This plate is the floor of a small racing quadcopter. Heights are from the pads' underside, on which the craft stands when its pack is off, plan sizes from the craft's centre, nose toward -Y; 2,000 a year.

- Four arms, 10 mm wide, lie at height 5, at 50 degrees to the cross axis. Along each, and across it toward the Y axis: M3 countersunk bolts at (15, 1.5) and (28.5, 0) through 5.5 mm metal bushes; a canopy bolt at (46, 0); a 4.2 mm hook to locate at (17, 7.1), which must lift off.
- Three 1.8 mm leads run under each arm.
- The canopy's rim, 115 x 59 mm, meets it at height 7; its gate leaves a stub at the tail.
- A 35 mm wide, 160 g pack hangs below on 1.5 mm pads and a 16 mm strap, pulling 11 N.
- Camera mount: M3 inserts, 4 mm, at (±6, -36), height 5.
- Capacitor: 12.5 mm, axis at height 9.8, from y = 26 to 46, tied down.
- Two 4.5 mm battery leads leave the tail at x = ±9.8, tied down.
- Moulds have no slides.

With this many bosses, slots and seats at 2,000 a year, I mould the plate in PA6-GF30. It is a shallow dish with a finger under each arm, and one core forms the whole inside.

The floor is 1.3 mm thick. Its top lies at 2.8 mm, which leaves 2.2 mm under the arms for the 1.8 mm leads. Bosses rise from it to carry the arms, the bushes and the inserts. The arm bolts' heads sit 0.1 mm under the belly face, clear of the pack. The canopy bolts lie outside the pack, so their heads are only half sunk.

A 3.8 mm post locates each hook and stands just 1.2 mm high, so an arm lifts off easily. Two ribs cradle the capacitor, and paired slots take the ties. The lead notches lean 4 degrees where the mould halves shut. The fingers' open ends are square; there the core runs on 0.5 to 0.8 mm and shuts on a face with the same lean. A relief 0.7 mm deep at the tail clears the canopy's gate stub.

The model, in build123d:

```python
"""Bottom plate. A shallow dish with a finger under each arm."""

import functools
import math
from build123d import *

ARM_ANGLE = 50  # from the cross axis
BELLY_Z, FLOOR_Z, ARM_Z, SEAM_Z = 1.5, 2.8, 5, 7  # bottom plate outside and inside, arms' underside, canopy's rim
M3_CLEAR = 3.2
OUTER_BOLT = 46  # along the arm: holds the canopy
ARM_BOLTS = ((15, 1.5), (28.5, 0))  # along and across: an arm's own two bolts
CSK_D, CSK_SINK = 6.72, 0.1  # ISO 10642 M3, sunk just under the face
HEAD_D = 6.2
POST = (17, 7.1)
POST_D = 3.8
POST_H = 1.2
WALL = 1.1
CANOPY_NET = (
    ((16.5, -44.5, -6), (15, -47.5, -0.5), (13.5, -51, 2), (11, -54.5, 2), (8.5, -57, 2), (5.5, -59, 2), (3, -60, 2), (0, -60.5, 2)),
    ((17.5, -42.5, 0), (14.5, -46.5, 8), (12.5, -51, 11), (10, -53.5, 13), (7.5, -56, 14), (5, -57.5, 14.5), (2.5, -58.5, 14.5), (0, -59, 14.5)),
    ((19.5, -38.5, 2), (15.5, -43.5, 11.5), (13.5, -47.5, 19.5), (11, -52, 24.5), (8, -54.5, 27.5), (5.5, -57, 29), (3, -58, 29), (0, -58.5, 29)),
    ((22, -33.5, 3), (17.5, -37.5, 14), (15.5, -42, 25.5), (13.5, -45, 34.5), (11.5, -47.5, 40.5), (8, -50.5, 44.5), (4, -51.5, 45.5), (0, -52, 45.5)),
    ((24.5, -28.5, 3), (20, -30.5, 14.5), (18, -33.5, 28), (15.5, -35, 38.5), (14.5, -36, 46.5), (9, -36.5, 48.5), (4, -36.5, 50.5), (0, -36.5, 51.5)),
    ((28, -23, 3), (23.5, -23, 14.5), (21, -23, 28), (18.5, -23, 36), (16.5, -23, 42), (11.5, -23, 43.5), (5.5, -23, 47.5), (0, -23, 49)),
    ((30.5, -13, 2), (27.5, -13, 14.5), (24.5, -13, 28), (23, -13, 36.5), (21, -13, 41), (13, -13, 40), (6.5, -13, 46), (0, -13, 48)),
    ((30.5, 0, 2), (29, 0, 14.5), (26, 0, 28), (24.5, 0, 39.5), (22, 0, 46), (14, 0, 41), (7.5, 0, 46.5), (0, 0, 48.5)),
    ((30, 13, 2), (29, 13, 14.5), (25.5, 13, 27.5), (24, 13, 38.5), (21.5, 13, 46.5), (13.5, 13, 41.5), (7, 13, 45), (0, 13, 47.5)),
    ((29, 25, 2), (27.5, 25, 14), (24.5, 25, 25.5), (21.5, 25, 33.5), (18.5, 25, 38.5), (12, 25, 38), (6, 25, 41), (0, 25, 42.5)),
    ((27, 34, 2), (24, 36, 13), (20.5, 37.5, 21.5), (17, 38.5, 27), (13.5, 39, 31), (9, 40, 33), (4.5, 40, 34.5), (0, 40, 35)),  # tail
    ((25, 39, 0), (21, 42.5, 9), (17, 46.5, 14), (13.5, 48.5, 18), (10, 50, 20), (7, 51, 22), (3.5, 52, 23), (0, 52, 23)),
    ((23, 41.5, -6), (20.5, 45.5, 0), (16.5, 49.5, 2), (13.5, 52.5, 2), (10, 54.5, 2), (7, 56, 2), (3.5, 57, 2), (0, 57, 2)),
)
WINDOW_AT, WINDOW_SLOPE = (0, -58, 26.9), 39  # the flat of the nose
SADDLE_END = 52
SADDLE = ((24, 2.4), (33, 2.4), (36.5, 0.7), (41, 0), (SADDLE_END, 0))  # plan of a finger, and of the canopy's saddle over the arm: along the arm, flare into the shell
SADDLE_FOOT = 7.7
SHUT_OFF = 4  # lean of the faces where the halves of a mould meet
GATE_RELIEF = (6, 0.7)  # width and depth: in the bottom plate's rim, under the vestige of the canopy's gate at the tail
DISH = ((BELLY_Z, 2.8, 0.93), (2.3, 1.5, 0.955), (3.9, 0.6, 0.985), (SEAM_Z, 0, 1))  # height, inset from the rim, length scale
DISH_ROOM = ((FLOOR_Z, 2.7, 0.945), (3.6, 2, 0.97), (5, 1.5, 0.99), (SEAM_Z, WALL, 1))
BOSS_D, BOLT_SINK = 5.6, 0.8  # under the canopy's bolts and the posts
BUSH_D = 5.5
BUSH_BOSS = 8
INSERT_D = 4
STRAP_X = 19
STRAP_W = 16
NOTCH_X, NOTCH_W, NOTCH_Y = 9.8, 5.4, 45.5  # two notches in the tail for the battery leads
LEAD_IN = 0.3
ROTORS = ((-1, -1, 1, 29, 31), (1, -1, -1, 16, 63), (1, 1, 1, 51, 42), (-1, 1, -1, 16, 24))
MOUNT_BOLTS = ((-6, -36), (6, -36))
RIB_T, RIB_Y = 1, (-57, -23)  # two ribs of the bottom plate bear the mount
BATTERY_LEAD_D = 4.5
CAP_D = 12.5
CAP_L = 20
CAP_AT = (0, 26, 9.8)
CRADLE_Y, CRADLE_W, CRADLE_TOP = (29, 41), 10, 5.6
TIE_W, TIE_T, CAP_TIE_Y, LEAD_TIE_Y = 2.5, 1, 37, 42.2
UP = (Align.CENTER, Align.CENTER, Align.MIN)
CORNERS = [rotor[:2] for rotor in ROTORS]


def turned(x, y, angle):
    c, s = math.cos(math.radians(angle)), math.sin(math.radians(angle))
    return x * c - y * s, x * s + y * c


def on_arm(side, end, along, across=0):
    """Plan position of a point of the arm in that corner."""
    x, y = turned(along, across, ARM_ANGLE)
    return side * x, end * y


ARM_HEADINGS = [math.degrees(math.atan2(*on_arm(*corner, 1)[::-1])) for corner in CORNERS]
WINDOW_PLANE = Plane(WINDOW_AT, x_dir=(1, 0, 0), z_dir=(0, *turned(0, 1, WINDOW_SLOPE)))


def turn_profile(*points):
    """The half section (radius, height) of a round piece, ready to revolve."""
    return Face(Wire.make_polygon([(r, 0, z) for r, z in points]))


BOLT_HOLES = [on_arm(*corner, *bolt) for corner in CORNERS for bolt in ARM_BOLTS]


def countersinks(places, z):
    """Seats of M3 countersunk heads in an underside at height z."""
    seat = Solid.make_cone(CSK_D / 2 + CSK_SINK, M3_CLEAR / 2, (CSK_D - M3_CLEAR) / 2 + CSK_SINK)
    return [seat.moved(Pos(x, y, z)) for x, y in places]


def faired(points, steps=3):
    """Points of the cubic B-spline on a row of control points."""
    p = [points[0] * 2 - points[1], *points, points[-1] * 2 - points[-2]]
    spans = [(k, j / steps) for k in range(len(points) - 1) for j in range(steps)] + [(len(points) - 2, 1)]
    return [(p[k] * (1 - t) ** 3 + p[k + 1] * (3 * t**3 - 6 * t * t + 4) + p[k + 2] * (3 * t * (1 + t - t * t) + 1) + p[k + 3] * t**3) / 6 for k, t in spans]


@functools.cache
def dome(wall=0):
    """The canopy's body above the seam, or with wall the room in it."""
    rows = [faired([Vector(p) for p in row] + [Vector(-x, y, z) for x, y, z in row[-2::-1]]) for row in CANOPY_NET]
    grid = [faired(column) for column in zip(*rows)]
    step = lambda line, k: line[min(k + 1, len(line) - 1)] - line[max(k - 1, 0)]
    grid = [[p + step(line, j).cross(step([other[j] for other in grid], i)).normalized() * -wall for j, p in enumerate(line)] for i, line in enumerate(grid)]
    skin = Face.make_surface_from_array_of_points(grid, tol=0.03, min_deg=3, max_deg=3)
    low = SEAM_Z - 0.5 * bool(wall)
    body = min(Solid.make_box(100, 160, 60, Plane((-50, -80, low))).split(skin, Keep.ALL), key=lambda solid: solid.volume)
    return body.split(WINDOW_PLANE.offset(-wall), Keep.BOTTOM)


def across_arm(along, points):
    """A section of a saddle or finger from its right half (across, height)."""
    return Wire.make_polygon([(along, w, z) for w, z in points] + [(along, -w, z) for w, z in points[::-1]])


def leaning_end(solid, z, way):
    """A saddle's or finger's hollow, cut off beyond its end by a plane that leans from height z: inward as it rises (way 1) or falls (-1)."""
    along, up = turned(1, 0, way * SHUT_OFF)
    return solid.split(Plane((SADDLE_END + 0.8, 0, z), z_dir=(along, 0, up)), Keep.BOTTOM)


def at_arms(solid):
    return [solid.rotate(Axis.Z, heading) for heading in ARM_HEADINGS]


@functools.cache
def rim_points(count=24):
    """The canopy's rim at even steps, anticlockwise from the nose."""
    half = dome().faces().sort_by(Axis.Z)[0].split(Plane.YZ, Keep.TOP)
    left = Wire([edge for edge in half.edges() if edge.geom_type != GeomType.LINE]).positions([(k + 0.5) / count for k in range(count)])
    left.sort(key=lambda p: p.Y)
    return left + [Vector(-p.X, p.Y, p.Z) for p in left[::-1]]


def dish(rings):
    """A body whose sections follow the canopy's rim."""
    ring = rim_points()
    inward = [Vector(0, 0, 1).cross(ring[(k + 1) % len(ring)] - ring[k - 1]).normalized() for k in range(len(ring))]
    sections = []
    for z, inset, length in rings:
        points = [((p + n * inset).X, (p + n * inset).Y * length, z) for p, n in zip(ring, inward)]
        sections.append(Wire([Edge.make_spline(points, periodic=True, parameters=list(range(len(points) + 1)))]))
    return Solid.make_loft(sections)


@functools.cache
def plate_outside():
    finger = Solid.make_loft([across_arm(along, ((SADDLE_FOOT + flare - 1, BELLY_Z), (SADDLE_FOOT + flare - 0.2, BELLY_Z + 0.8), (SADDLE_FOOT + flare, SEAM_Z))) for along, flare in SADDLE], ruled=True)
    with BuildPart() as body:
        add(dish(DISH))
        add(at_arms(finger))
    return body.part


COVER_HOLES = [on_arm(*corner, OUTER_BOLT) for corner in CORNERS]
CAP_TIE_X, LEAD_TIE_X = CAP_D / 2, BATTERY_LEAD_D / 2 + 0.1  # half the inner width of a tie
TIE_SLOTS = [(side * x, y) for side in (1, -1) for x, y in ((CAP_TIE_X + TIE_T / 2, CAP_TIE_Y), *((NOTCH_X + way * (LEAD_TIE_X + TIE_T / 2), LEAD_TIE_Y) for way in (1, -1)))]


@functools.cache
def plate_room():
    """All that the core of the mould forms: the hollow round bosses, ribs and posts, the holes, slots and notches."""
    half, height = SADDLE_FOOT - WALL, ARM_Z - BELLY_Z
    channel = Solid.make_loft([across_arm(along, ((half + flare - 0.25, FLOOR_Z), (half + flare, SEAM_Z))) for along, flare in (*SADDLE[:-1], (SADDLE_END + 1, 0))], ruled=True)
    with BuildPart() as room:
        add(dish(DISH_ROOM))
        add(at_arms(leaning_end(channel, SEAM_Z, -1)))
        for places, d in ((COVER_HOLES + [on_arm(*corner, *POST) for corner in CORNERS], BOSS_D), (BOLT_HOLES + list(MOUNT_BOLTS), BUSH_BOSS)):
            with Locations(*[(x, y, BELLY_Z) for x, y in places]):
                Cone(d / 2 + 0.05, d / 2, height, align=UP, mode=Mode.SUBTRACT)
        with Locations(*[(x, y, FLOOR_Z) for x, y in COVER_HOLES]):
            Cone(BOSS_D / 2 + BOLT_SINK, BOSS_D / 2 - 0.1, BOLT_SINK + 0.1, align=UP, mode=Mode.SUBTRACT)  # keeps the wall over the head's seat
        with Locations(*[(x, sum(RIB_Y) / 2, BELLY_Z) for x, _ in MOUNT_BOLTS]):
            Box(RIB_T, RIB_Y[1] - RIB_Y[0], height, align=UP, mode=Mode.SUBTRACT)
        with BuildSketch(Plane.XY.offset(BELLY_Z)):
            for places, d in ((COVER_HOLES, M3_CLEAR), (MOUNT_BOLTS, INSERT_D), (BOLT_HOLES, BUSH_D)):
                with Locations(*places):
                    Circle(d / 2)
            with Locations((-STRAP_X, 0), (STRAP_X, 0)):
                RectangleRounded(2.4, STRAP_W + 0.8, 0.5)
            with Locations(*TIE_SLOTS):
                RectangleRounded(TIE_T + 0.6, TIE_W + 0.6, 0.3)
        extrude(amount=height)
        with BuildSketch(Plane.XY.offset(BELLY_Z)):
            with Locations((-NOTCH_X, NOTCH_Y), (NOTCH_X, NOTCH_Y)):
                RectangleRounded(NOTCH_W, 12, 1, align=(Align.CENTER, Align.MIN))
        extrude(amount=SEAM_Z - BELLY_Z, taper=-SHUT_OFF)
        width, depth = GATE_RELIEF
        with BuildSketch(Plane.XY.offset(SEAM_Z - depth)):
            with Locations((0, NOTCH_Y)):
                Rectangle(width, 12, align=(Align.CENTER, Align.MIN))
        extrude(amount=depth, taper=-45)
    return room.part


def hook_posts():
    top = ARM_Z + POST_H
    post = Solid.revolve(turn_profile((0, ARM_Z), (POST_D / 2, ARM_Z), (POST_D / 2 - 0.02, top - LEAD_IN), (POST_D / 2 - LEAD_IN, top), (0, top)), 360, Axis.Z)
    return [post.moved(Pos(*on_arm(*corner, *POST))) for corner in CORNERS]


def cradles():
    """Two ribs that the capacitor is tied down on."""
    with BuildPart() as ribs:
        with BuildSketch(Plane.XY.offset(FLOOR_Z)):
            with Locations(*[(0, y) for y in CRADLE_Y]):
                Rectangle(CRADLE_W, RIB_T + 0.1)
        extrude(amount=CRADLE_TOP - FLOOR_Z, taper=0.6)
        with Locations(CAP_AT):
            Cylinder(CAP_D / 2, 2 * CAP_L, rotation=(90, 0, 0), mode=Mode.SUBTRACT)
    return ribs.solids()


def head_seats():
    """The arm bolts' heads lie under the belly's face, so nothing hard stands against the pack. The canopy's, well beside it, are half sunk."""
    return [Solid.make_cylinder(HEAD_D / 2, BOLT_SINK, Plane((x, y, BELLY_Z))) for x, y in COVER_HOLES] + countersinks(BOLT_HOLES, BELLY_Z)


with BuildPart() as plate:
    add(plate_outside())
    add(head_seats(), mode=Mode.SUBTRACT)
    add(plate_room(), mode=Mode.SUBTRACT)
    add(hook_posts())
    add(cradles())

result = plate.part
```
